This is the fixed body of an air-cooled drone motor, 3,000 a year, used in rain and dust. Heights run from the arm's face: four M4 × 12 screws on a 25 mm circle, through a 2 mm plate; 19 × 6 mm bearings at 3.8 and 13.3, the upper sliding on a wave washer 18.6 × 15.3 × 0.45, with a spacer 16 mm across between them; a stator of 35 mm bore from 10 to 19.8, keyed by a 2 × 8 mm pin at radius 17.3, 37.5° from the leads; and a rotor 68.8 mm across, turning round it from 8.8. Over the upper bearing the rotor's underside is at 20.3, with a drip lip at radius 11.1 to 12 that hangs to 19.3. A splice block 15.4 mm wide and 4.8 mm thick, with round sides, lies under the coils at radius 21 to 28. It passes a 50 N lead pull outward at radius 30.4, 8.3 to 10.5 mm either side of centre, and its sleeve, 14.5 mm wide, leaves at height 4.9. Thrust is 65 N either way and torque 1.68 N m. Cooling air must enter, but no 1 mm wire.

Two bearing seats and a stator seat must share one axis, so I turn them in one chucking from 6061-T6, then mill, and anodise with the two bearing seats plugged: a 10 µm film would narrow each by up to 10 µm, and take all the upper one's play. The lower bearing gets an 8 µm press against a shoulder that takes the pull. The press is gone when the seat is 36 °C warmer, so retaining compound must hold the bearing against a push; should it slip, the wave washer goes flat and the web stops the rotor. The upper seat has 10 µm of play. Between them a web 3.05 mm thick, bored 16.6, carries the wave washer.

The M4 threads leave 1 mm of wall to the bearing and stand in four solid spokes, tapped 11.5 deep. Between the spokes, windows run up the hub and end in grids with 1 mm slots, which must come out no wider if they are to stop the wire. The rim has two rows of 0.8 mm slits, opened from inside by ten bays. The posts between the bays hold the rim's top, and two of them take the lead pull. The lead notch is 15 mm wide, and 0.8 mm of rim bridges it. An undercut at the stator's shoulder lets the stack sit flat.

The model, in CadQuery:

```python
"""Base."""

import math
import cadquery as cq

MOTOR_R = 34.4
LEAD_IN = 0.3  # chamfer where pieces go together
EDGE = 0.2  # broken edge
GRID_SLOT = 1  # slots and ribs of the inlet grids
RIM_SLIT = 0.8  # air slits in the rim; they stop the 1 mm wire of IP4X
DRILL_POINT = 140
BEARING_D = 19
BEARING_W = 6
WASHER_Z = 0.4  # the washer on the shaft's lower end lies this far inside the mounting face
WASHER_T = 1.5
WASHER_SKIRT = 1.2
CLIP_T = 0.7
CLIP_Z = WASHER_Z + WASHER_T + WASHER_SKIRT
LOWER_BEARING_Z = CLIP_Z + CLIP_T
UPPER_BEARING_Z = 13.3
WAVE_H = 0.45
WAVE_Z = UPPER_BEARING_Z - WAVE_H
SPACER_Z = LOWER_BEARING_Z + BEARING_W
SLOTS = 24
STATOR_BORE = 35
STACK_Z = 10
KEY_D = 2
KEY_L = 8
KEY_R = 17.3
KEY_TOOTH = 2  # the key lies behind this tooth, in a spoke of the hub
TOOTH_PITCH = 360 / SLOTS
KEY_ANGLE = (KEY_TOOTH + 0.5) * TOOTH_PITCH
BOND = 0.04  # play on the diameter for retaining compound
MOUNT_PCD, MOUNT_THREAD, MOUNT_PITCH = 25, 4, 0.7  # 4 x M4 on 25, the usual arm pattern
MOUNT_TAP, MOUNT_DRILL = 11.5, 13  # an M4 x 12 through a 2 mm plate stays off the floor
MOUNT_ANGLE, MOUNT_SINK_D = 45, 4.4
PAD_H, BOSS_R, PAD_R = 0.8, 3.5, 13
CONE_R, RIM_Z, RIM_TOP = 16.2, 2, 8.3
FLOOR_Z, TROUGH_R = 2.8, 30.4
BASE_SLITS, BASE_SLIT_R = (3.5, 5.7), 31.6
BAYS, BAY_W, BAY_R, BAY_ARC = 10, 4, 32.2, 24  # bays that open the rim's slits between posts
HUB_R, HUB_TOP = 18, 18.6
TUBE_R, TUBE_TOP = 10.6, 19.8
MOUTH_CHAMFER = 0.6
SHOULDER_D, BEARING_PRESS, BEARING_SLIDE = 16.6, 0.008, 0.01  # seats for the 626 bearings: M7 below, H6 above
RELIEF_W, RELIEF = 0.8, 0.15  # undercut at the stator's shoulder
VENTS, VENT_IN, VENT_OUT, WINDOW_OUT, SPOKE_W, VENT_DEPTH = 4, 11.5, 18.6, 16.5, 6.8, 3
VENT_CORNER = (WINDOW_OUT - VENT_IN) / 2
WINDOW_R = VENT_IN + VENT_CORNER
WINDOW_HALF = MOUNT_ANGLE - math.degrees(math.asin((SPOKE_W / 2 + VENT_CORNER) / WINDOW_R))
VENT_HALF = MOUNT_ANGLE - math.degrees(math.asin((SPOKE_W / 2 + VENT_CORNER) / (VENT_OUT - VENT_CORNER)))
GRID_T, GRID_GROOVE = 1, 1.2
GRID_RADII, GRID_HALF = [WINDOW_R + k * 2 * GRID_SLOT for k in (-1, 0, 1)], 30
VENT_BEVEL_Z, NOTCH_BEVEL_Z, BEVEL, BEVEL_FROM_R = 1.15, 2.1, 0.6, 15.9
NOTCH_X, NOTCH_W, NOTCH_CORNER, NOTCH_MOUTH_X, NOTCH_MOUTH_R, NOTCH_TOP = 28, 15, 2.5, 33.6, 1, 7.5
RECESS_X, RECESS_W, RECESS_CORNER, RECESS_DEPTH = 20, 13.6, 2, 0.3  # recess in the floor that locates the splice hood


def polar(r, angle):
    return r * math.cos(math.radians(angle)), r * math.sin(math.radians(angle))


def turned(points):
    """Solid of revolution about the axis, from (radius, height) points."""
    return cq.Workplane("XZ").polyline(points).close().revolve(360, (0, 0, 0), (0, 1, 0))


def around(tool, count, r=0, start=0):
    """Copies of a solid, evenly spaced and turned about the axis."""
    return cq.Workplane().polarArray(r, start, 360, count).eachpoint(lambda loc: tool.val().moved(loc))


def tapped_hole(d, pitch, tap, drill, sink_d):
    """What a blind tapped hole takes away; its mouth is at the origin and it runs along +z."""
    core = (d - pitch) / 2
    point = core / math.tan(math.radians(DRILL_POINT / 2))
    return turned([(0, 0), (sink_d / 2, 0), (d / 2, (sink_d - d) / 2), (d / 2, tap), (core, tap), (core, drill), (0, drill + point)])


def slit(root_r, z):
    """What an air slit round a rim takes away."""
    return turned([(root_r, z), (MOTOR_R + 1, z), (MOTOR_R + 1, z + RIM_SLIT), (root_r, z + RIM_SLIT)])


def arc_slot(r, half_angle, width, z):
    """Round-ended slot at height z that follows a circle, centred on +x."""
    inner, outer = r - width / 2, r + width / 2
    return (
        cq.Workplane(origin=(0, 0, z))
        .moveTo(*polar(outer, -half_angle))
        .threePointArc((outer, 0), polar(outer, half_angle))
        .tangentArcPoint(polar(inner, half_angle), relative=False)
        .threePointArc((inner, 0), polar(inner, -half_angle))
        .tangentArcPoint(polar(outer, -half_angle), relative=False)
        .close()
    )


def bay_outline(z):
    """The bay on +x, which lies behind the lead notch."""
    return arc_slot(BAY_R - BAY_W / 2, BAY_ARC / 2, BAY_W, z)


def vent_outline(z=0):
    """The shallow pocket of the vent on +x: round-cornered, with sides along the spokes."""
    side_x, side_y = polar(VENT_CORNER, MOUNT_ANGLE + 90)
    inner_x, inner_y = polar(WINDOW_R, WINDOW_HALF)
    outer_x, outer_y = polar(VENT_OUT - VENT_CORNER, VENT_HALF)
    return (
        cq.Workplane(origin=(0, 0, z))
        .moveTo(*polar(VENT_IN, WINDOW_HALF))
        .threePointArc((VENT_IN, 0), polar(VENT_IN, -WINDOW_HALF))
        .radiusArc((inner_x + side_x, -inner_y - side_y), -VENT_CORNER)
        .lineTo(outer_x + side_x, -outer_y - side_y)
        .radiusArc(polar(VENT_OUT, -VENT_HALF), -VENT_CORNER)
        .threePointArc((VENT_OUT, 0), polar(VENT_OUT, VENT_HALF))
        .radiusArc((outer_x + side_x, outer_y + side_y), -VENT_CORNER)
        .lineTo(inner_x + side_x, inner_y + side_y)
        .radiusArc(polar(VENT_IN, WINDOW_HALF), -VENT_CORNER)
        .close()
    )


def notch_outline(z=0):
    """The lead notch, with a rounded mouth."""
    half, wing, out = NOTCH_W / 2, NOTCH_W / 2 + 4, MOTOR_R + 4
    return (
        cq.Workplane(origin=(0, 0, z))
        .moveTo(NOTCH_X, half - NOTCH_CORNER)
        .lineTo(NOTCH_X, NOTCH_CORNER - half)
        .radiusArc((NOTCH_X + NOTCH_CORNER, -half), -NOTCH_CORNER)
        .lineTo(NOTCH_MOUTH_X - NOTCH_MOUTH_R, -half)
        .radiusArc((NOTCH_MOUTH_X, -half - NOTCH_MOUTH_R), NOTCH_MOUTH_R)
        .lineTo(NOTCH_MOUTH_X, -wing)
        .lineTo(out, -wing)
        .lineTo(out, wing)
        .lineTo(NOTCH_MOUTH_X, wing)
        .lineTo(NOTCH_MOUTH_X, half + NOTCH_MOUTH_R)
        .radiusArc((NOTCH_MOUTH_X - NOTCH_MOUTH_R, half), NOTCH_MOUTH_R)
        .lineTo(NOTCH_X + NOTCH_CORNER, half)
        .radiusArc((NOTCH_X, half - NOTCH_CORNER), -NOTCH_CORNER)
        .close()
    )


def bevel(outline, z):
    """What a 45 degree bevel takes from an opening in the base's face, down to z and clear of the pad."""
    return (
        outline(z)
        .offset2D(BEVEL, "intersection")
        .extrude(-BEVEL - 0.05)
        .faces(">Z")
        .edges()
        .chamfer(BEVEL)
        .cut(cq.Workplane().circle(BEVEL_FROM_R).extrude(2 * z))
    )


seat_r, bore_r, slide_r, shoulder_r = (STATOR_BORE - BOND) / 2, (BEARING_D - BEARING_PRESS) / 2, (BEARING_D + BEARING_SLIDE) / 2, SHOULDER_D / 2

# dished floor, rim, stator hub and bearing tube
base = turned([
    (bore_r + MOUTH_CHAMFER, 0), (CONE_R, 0), (CONE_R, PAD_H), (MOTOR_R - EDGE, RIM_Z), (MOTOR_R, RIM_Z + EDGE),
    (MOTOR_R, RIM_TOP - EDGE), (MOTOR_R - EDGE, RIM_TOP), (TROUGH_R, RIM_TOP), (TROUGH_R, FLOOR_Z), (HUB_R, FLOOR_Z),
    (HUB_R, STACK_Z), (seat_r - RELIEF, STACK_Z), (seat_r - RELIEF, STACK_Z + RELIEF_W), (seat_r, STACK_Z + RELIEF_W),
    (seat_r, HUB_TOP - LEAD_IN), (seat_r - LEAD_IN, HUB_TOP), (TUBE_R, HUB_TOP),
    (TUBE_R, TUBE_TOP), (slide_r + LEAD_IN, TUBE_TOP), (slide_r, TUBE_TOP - LEAD_IN), (slide_r, WAVE_Z),
    (shoulder_r, WAVE_Z), (shoulder_r, SPACER_Z), (bore_r, SPACER_Z), (bore_r, MOUTH_CHAMFER)])

# two rows of air slits in the rim, opened from inside by the bays
for z in BASE_SLITS:
    base = base.cut(slit(BASE_SLIT_R, z))
base = base.cut(around(bay_outline(FLOOR_Z).extrude(RIM_TOP), BAYS))

# mounting pad: a ring with four bosses
bosses = cq.Workplane().polarArray(MOUNT_PCD / 2, MOUNT_ANGLE, 360, VENTS).circle(BOSS_R).extrude(PAD_H)
pad = cq.Workplane().circle(PAD_R).extrude(PAD_H).union(bosses)
base = base.cut(cq.Workplane().circle(CONE_R + 1).extrude(PAD_H).cut(pad))

# vents: a pocket that breaks through under the coils, and a window up the hub that ends in a grid
base = base.cut(around(vent_outline().extrude(VENT_DEPTH), VENTS))
window = arc_slot(WINDOW_R, WINDOW_HALF, 2 * VENT_CORNER, VENT_DEPTH).extrude(HUB_TOP - GRID_T - VENT_DEPTH)
base = base.cut(around(window, VENTS))
for r in GRID_RADII:
    base = base.cut(around(arc_slot(r, GRID_HALF, GRID_SLOT, HUB_TOP).extrude(-GRID_GROOVE), VENTS))

# lead notch; the top of the rim bridges it
base = base.cut(notch_outline().extrude(NOTCH_TOP))

# recess for the splice hood, which runs out into the notch
recess = (
    cq.Workplane(origin=(RECESS_X, 0, FLOOR_Z - RECESS_DEPTH))
    .box(NOTCH_X + NOTCH_CORNER - RECESS_X, RECESS_W, RECESS_DEPTH, centered=(False, True, False))
    .edges("|Z")
    .fillet(RECESS_CORNER)
)
base = base.cut(recess)

# broken edges of pad, vents and notch
base = base.newObject(base.faces("<Z").val().outerWire().Edges()).chamfer(EDGE)
base = base.cut(around(bevel(vent_outline, VENT_BEVEL_Z), VENTS))
base = base.cut(bevel(notch_outline, NOTCH_BEVEL_Z))

# mounting threads and the seat of the stator's key
thread = tapped_hole(MOUNT_THREAD, MOUNT_PITCH, MOUNT_TAP, MOUNT_DRILL, MOUNT_SINK_D)
base = base.cut(around(thread, VENTS, MOUNT_PCD / 2, MOUNT_ANGLE))
key_seat = cq.Workplane(origin=(*polar(KEY_R, KEY_ANGLE), HUB_TOP)).circle((KEY_D + BOND) / 2).extrude(-KEY_L)
base = base.cut(key_seat)

result = base
```
